Five of these cross-members tie the two walls of each chest together at the rear, so 1,000 are needed a year. Taking the rail's rear edge and mid-length as datum, the walls stand 976 mm apart with housings 6 mm deep and 19.2 mm high, and two 6 x 30 dowels at each end, 24.5 and 44.5 mm forward, enter the wall by 9 mm. Runners end in shoulders 68 mm forward, with 4 mm tongues reaching 9.8 mm back from there; a 4 mm panel lies level with them, and humidity shifts the rail 2.3 mm either way. A drawer guide's 3.5 mm screw comes down at mid-length, 32.5 mm forward. From behind come 3 mm screws at ±165 mm, 16 mm deep, and at ±330 mm screws up to 4.8 mm, 26.5 mm deep, for an 18.8 kg weight or for wall straps, depending on the rail's level. Dowels, tongues, panel and rear screws all lie at the rail's mid-thickness.

One rail serves all five levels, so every rail gets every hole and some stay empty. That is simpler than sorting three versions in the shop.

It is pine, sawn from planed strip, 988 x 65 x 19 mm, and fills the housings at both ends. The 65 mm width leaves 3 mm behind the runners' shoulders, more than the 2.3 mm that the rail moves. A groove 4.2 mm high and 10 mm deep along the front edge takes both tongues and panel, with 7.4 mm of wood above and below.

The dowel holes are 22 mm deep for 21 mm of dowel. The rear pilots sit at mid-thickness: 3.2 mm by 27.5 deep for the weight and straps, and 2.1 mm by 17 deep for the back. A 2.5 mm hole goes right through for the guide's screw.

The model, in CadQuery:

```python
"""Back rail. The origin is at mid-length and mid-width, 32.5 mm forward of the rear edge; +y points forward."""

import cadquery as cq

CASE_W = 1014
FIT = 0.2                                               # room for glue in housings and grooves
BOARD = 19
HOUSING = 6
RAIL_W = 65
DUST_T = 4
TONGUE = 10
BACK_T = 4
BACK_SCREW_X = 165
SINK = 0.5
INNER = CASE_W / 2 - BOARD
RAIL_DOWELS_Y = (-8, 12)                                # from the middle of a rail toward its groove
WEIGHT_T = 10
ANCHOR_X = 330                                          # screws of weight and straps
GUIDE_SCREW_PILOT = 2.5
BACK_SCREW_L, BACK_SCREW_PILOT = 20, 2.1
WEIGHT_SCREW_L, WEIGHT_SCREW_PILOT = 40, 3.2
RAIL_DOWEL_D, RAIL_DOWEL_L, RAIL_DOWEL_OUT = 6, 30, 9
SPARE = 1                                               # blind holes are so much deeper than what goes in
BACK_PILOT_L = BACK_SCREW_L - BACK_T + SPARE
ANCHOR_PILOT_L = WEIGHT_SCREW_L + SINK - WEIGHT_T - BACK_T + SPARE
RAIL_BORE_L = RAIL_DOWEL_L - RAIL_DOWEL_OUT + SPARE


def frame_rail():
    """Rail of a web frame, grooved toward +y; z = 0 is its top."""
    groove = cq.Workplane("XY", origin=(0, RAIL_W / 2, -BOARD / 2)).box(CASE_W, 2 * TONGUE, DUST_T + FIT)
    rail = (
        cq.Workplane("XY", origin=(0, 0, -BOARD))
        .box(2 * (INNER + HOUSING), RAIL_W, BOARD, centered=(True, True, False))
        .faces(">Z").workplane()
        .hole(GUIDE_SCREW_PILOT)
        .cut(groove)
    )
    for s in (-1, 1):
        end = cq.Plane(origin=(s * (INNER + HOUSING), 0, -BOARD / 2), xDir=(0, 1, 0), normal=(s, 0, 0))
        rail = (
            rail.copyWorkplane(cq.Workplane(end))
            .pushPoints([(y, 0) for y in RAIL_DOWELS_Y])
            .hole(RAIL_DOWEL_D, RAIL_BORE_L)
        )
    return rail


back_edge = cq.Workplane("XZ", origin=(0, -RAIL_W / 2, -BOARD / 2))

result = (
    frame_rail()
    .copyWorkplane(back_edge)
    .pushPoints([(s * BACK_SCREW_X, 0) for s in (-1, 1)])
    .hole(BACK_SCREW_PILOT, BACK_PILOT_L)
    .copyWorkplane(back_edge)
    .pushPoints([(s * ANCHOR_X, 0) for s in (-1, 1)])
    .hole(WEIGHT_SCREW_PILOT, ANCHOR_PILOT_L)
)
```
